On top of each diving lamp a small lever turns through 90 degrees to switch it on. This piece is the lever's bearing on the lamp body: 20 a year.

Heights count from the body's axis. The body is a PVC tube of 90 mm outside diameter under water pressure. You may sink 1.5 mm into it, to 43.5 mm, but not pierce it. The lever's underside runs at 51 mm. It turns on a shoulder screw with a 4 mm shoulder, which must land at that height, and an M3 thread 7 mm long.

A spring ball of 4 mm diameter in the lever, 10.5 mm from the pivot, must click at off and at on. The lever's underside has two opposite recesses, 2.7 mm deep, in which stops 4 mm wide can travel the 90 degrees. Their middle line runs through the pivot, square to the line from pivot to ball. A knock on the lever may reach 0.5 N m. Salt water and sand.

Cement leaves the tube whole, so the boss is milled from PVC and glued into a shallow pocket of its own outline.

Round the pivot it is a 16 mm hub. On one side it widens to a quadrant of 14.5 mm radius, because the ball runs 10.5 mm out and needs a floor over its whole travel. Two conical dimples, 3 mm across and 90 degrees apart, are the clicks. The odd outline also keeps the boss from turning in its pocket.

The running face lies at 51 mm, which leaves 7.5 mm for the M3 thread, enough for the screw's 7.

Two dogs, 4 mm wide and 2.5 high, stand on that face and end the lever's travel. A 5 mm clearing between them lets the screw's shoulder land. With a knock of 0.5 N m each dog takes about 500 / (2 · 5.25) = 48 N on about 26 mm², or 1.8 MPa.

CAD program (build123d, mm):

```python
"""Switch boss."""

from math import asin, cos, degrees, radians, sin
from build123d import *

EDGE = 0.5  # lead-in chamfer
NOTCH_D = 3
SWITCH_SWING = 90
SWITCH_BOSS_D, SWITCH_SEAT, SWITCH_TOP, SWITCH_SCREW = 16, 43.5, 51, 3
DOG_W = 4
DOG_H = 2.5
DETENT_R = 10.5
DETENT_LAND = 8
DIMPLES = [(DETENT_R * cos(radians(SWITCH_SWING / 2)), side * DETENT_R * sin(radians(SWITCH_SWING / 2))) for side in (1, -1)]


def bore(d, start, end, plane=Plane.XY, at=((0, 0),)):
    """Flat-bottomed holes along the plane's normal."""
    with BuildSketch(plane.offset(start)) as holes:
        with Locations(*at):
            Circle(d / 2)
    extrude(holes.sketch, amount=end - start, mode=Mode.SUBTRACT)


def switch_boss_outline(play=0):
    """The hub, and the quadrant that the detent's ball runs on, which lies about the X axis."""
    def polar(radius, angle):
        return Vector(radius * cos(radians(angle)), radius * sin(radians(angle)))

    hub, land = SWITCH_BOSS_D / 2 + play, DETENT_LAND / 2 + play
    flank = SWITCH_SWING / 2 + 90 - degrees(asin((hub - land) / DETENT_R))
    a, b, c = polar(hub, flank), Vector(DIMPLES[0]) + polar(land, flank), polar(DETENT_R + land, SWITCH_SWING / 2)
    with BuildSketch() as sketch:
        with BuildLine():
            ThreePointArc(a, (-hub, 0), (a.X, -a.Y))
            ThreePointArc(c, (DETENT_R + land, 0), (c.X, -c.Y))
            for side in (1, -1):
                Line((a.X, side * a.Y), (b.X, side * b.Y))
                RadiusArc((b.X, side * b.Y), (c.X, side * c.Y), side * land)
        make_face()
    return sketch.sketch


with BuildPart() as body:
    extrude(Pos(0, 0, SWITCH_SEAT) * switch_boss_outline(), dir=(0, 0, 1), amount=SWITCH_TOP + DOG_H - SWITCH_SEAT)
    chamfer(body.edges().group_by(Axis.Z)[0], EDGE)
    bore(SWITCH_SCREW, SWITCH_SEAT, SWITCH_TOP)
    bore(DOG_W + 1, SWITCH_TOP, SWITCH_TOP + DOG_H)
    with Locations(*[(side * (DOG_W + SWITCH_BOSS_D) / 2, 0, SWITCH_TOP) for side in (1, -1)]):
        Box(SWITCH_BOSS_D, 2 * SWITCH_BOSS_D, DOG_H, align=(Align.CENTER, Align.CENTER, Align.MIN), mode=Mode.SUBTRACT)
    with Locations(*[(x, y, SWITCH_TOP) for x, y in DIMPLES]):
        Cone(0, NOTCH_D / 2, NOTCH_D / 2, align=(Align.CENTER, Align.CENTER, Align.MAX), mode=Mode.SUBTRACT)

result = body.part
```
